- Swings out from a table's side to hold up a raised leaf, and folds away behind the leaf when it hangs.
- Datum: its upright hinge axis, 9 mm outside the apron's face, and the underside of the table top.
- The fixed half is 18 mm thick, with three knuckles at 0 to 15, 30 to 45 and 60 to 75 mm down, rounded to 9 mm, and sockets 10 mm deep from the axis. The pin is 6 mm.
- With the bracket square to the apron, a wedge under the leaf lies 120 to 138 mm from the axis; at its middle it is 4 mm thick.
- Folded room: 149 mm from the axis to the post, 10 mm outward from the axis; the wedge hangs 103 mm down.
- Load: 100 N down at the wedge.
- A seated user pulls it out by feel with one finger.
- 120 a year.

Reach comes first: at 140 mm the bracket passes under the whole wedge and still folds 9 mm clear of the post. Its upper edge lies 4 mm down, level with the wedge's middle.

The load gives 100 x 0.129 = 12.9 N m at the hinge. Two knuckles 30 mm apart take 430 N each, and the end wood beyond the pin shears at about 2.7 MPa. Maple bears that easily and resists wear. The knuckles are 14.5 mm high in 15 mm sockets, so they turn freely.

The board is 17 mm thick, 0.5 mm clear of the apron. Near the end little depth is needed, so an ogee cuts the nose to 21 mm. Behind that curve a hollow 36 mm wide and 12 deep lets a finger hook in and leaves 5 mm of wood. Ogee and hollow are routed with the board lying flat, the knuckles on edge.

The model, in OpenSCAD:

```openscad
// Bracket. The swinging half: two knuckles, an ogee end and a hollow for the finger.

$fn = 96;

BRACKET_T = 17;
BRACKET_H = 75;
BRACKET_L = 140;
KNUCKLE = BRACKET_H / 5;
KNUCKLE_PLAY = 0.5;
SOCKET = 10;
BRACKET_NOSE = 25;
OGEE_R = 25;
GRIP_D = 36;
GRIP_DEPTH = 12;
PIN_HOLE = 6.1;
BRACKET_DROP = 4;  // of its upper edge under the top, and the thickness at the wedge's middle

eps = 0.01;
height = BRACKET_H - BRACKET_DROP;

function arc(centre, r, from, to, steps = $fn / 4) =
    [for (i = [0:steps])
        let (a = from + (to - from) * i / steps)
        centre + r * [cos(a), sin(a)]];

// What is cut from under the bracket's nose, in y and z.
module ogee() {
    y = OGEE_R - BRACKET_L;
    z = -BRACKET_NOSE;
    upper = arc([y - OGEE_R, z - OGEE_R], OGEE_R, 90, 0);
    lower = arc([y + OGEE_R, z - OGEE_R], OGEE_R, 180, 270);

    rotate([90, 0, 90])
        linear_extrude(2 * BRACKET_T, center = true)
            polygon(concat(
                [[y - 2 * OGEE_R, z]],
                upper,
                [for (i = [1:len(lower) - 1]) lower[i]],
                [[y + OGEE_R, z - 3 * OGEE_R],
                 [y - 2 * OGEE_R, z - 3 * OGEE_R]]
            ));
}

module blank() {
    translate([0, 0, -BRACKET_H])
        linear_extrude(height)
            difference() {
                union() {
                    translate([-BRACKET_T / 2, -BRACKET_L])
                        square([BRACKET_T, BRACKET_L]);
                    circle(d = BRACKET_T);
                }
                circle(d = PIN_HOLE);
            }
}

module socket() {
    depth = KNUCKLE + KNUCKLE_PLAY;
    translate([-BRACKET_T / 2 - eps, -SOCKET, -depth])
        cube([BRACKET_T + 2 * eps, 2 * SOCKET, depth]);
}

module grip() {
    translate([-BRACKET_T / 2 - eps, OGEE_R - BRACKET_L, -BRACKET_NOSE - OGEE_R])
        rotate([0, 90, 0])
            cylinder(d = GRIP_D, h = GRIP_DEPTH + eps);
}

difference() {
    blank();

    for (k = [0, 2, 4])
        translate([0, 0, -k * KNUCKLE])
            socket();

    ogee();
    grip();
}
```
